In a satellite's radiometer this drum spins at 261 rpm round a fixed telescope block of radius 48, giving each telescope alternate open and filtered views of about 25 ms. Datum is its axis and the upper face of the upper bearing. Two 12 x 28 x 8 bearings lie at 0 to −8 and −20 to −28; below them a motor rotor and code ring with 12.04 bores reach −58. Above the bearings the shaft passes a 22 mm hole in a fixed cap, whose screw heads rise to 12.5. The telescope block starts at 44, the line of sight is at 64, through 20 mm openings in the block, and a shutter lies at 106. Parts outside begin at radius 56. Two curved quartz filters, 35.8 across and 2 thick, are bonded in. It runs dry in vacuum; one is made.

Between the block at radius 48 and the parts at 56 there is room for one thin wall. I put it at 52 to 54, which leaves 4 inside and 2 outside, and makes it as thick as the filters.

A 36 mm window at radius 54 spans 39°, and at 261 rpm (1,566° a second) that lasts 25 ms. This counts from half open to half open: a telescope's whole 20 mm opening is clear for 17.6° of it, or 11 ms. Four windows stand 90° apart; the two filters go in opposite ones, so views alternate and the drum stays balanced.

Shaft, 6 mm floor and wall are one piece of 6061, turned in two set-ups, so no joint can put the wall out of true with the journal. The journal is 12.01, a light press in the bearings, and a 16 mm shoulder seats the upper one. The floor's underside is at 14, which clears the screw heads by 1.5. Windows are drilled in a jig, and black paint cuts stray light.

The part in OpenSCAD (millimetres):

```openscad
// Chopper drum. z = 0 is the telescope block's lower face, 44 above the brief's datum.

$fn = 192;

eps = 0.01;
FIT = 0.01;
VIEW_Z = 20;
CHOPPER_WINDOW_D = 36;  // each stays before a telescope for one view of 25 ms
CHOPPER_BEARING = [12, 28, 8];
lead_in = 0.5;

journal = (CHOPPER_BEARING[0] + FIT) / 2;

// Half section (r, z) of the turned piece, anticlockwise; its outer square corners are chamfered.
module section() {
    polygon([
        [0, -104],
        [journal - lead_in, -104], [journal, -104 + lead_in],
        [journal, -44],
        [8 - lead_in, -44], [8, -44 + lead_in],
        [8, -30],
        [54 - lead_in, -30], [54, -30 + lead_in],
        [54, 50 - lead_in], [54 - lead_in, 50],
        [52 + lead_in, 50], [52, 50 - lead_in],
        [52, -24],
        [0, -24]
    ]);
}

module windows(radius, depth) {
    for (angle = [0 : 90 : 270])
        rotate([0, 0, angle])
            translate([radius - depth, 0, VIEW_Z])
                rotate([0, 90, 0])
                    cylinder(d = CHOPPER_WINDOW_D, h = depth + eps);
}

difference() {
    rotate_extrude() section();
    windows(54, 8);
}
```
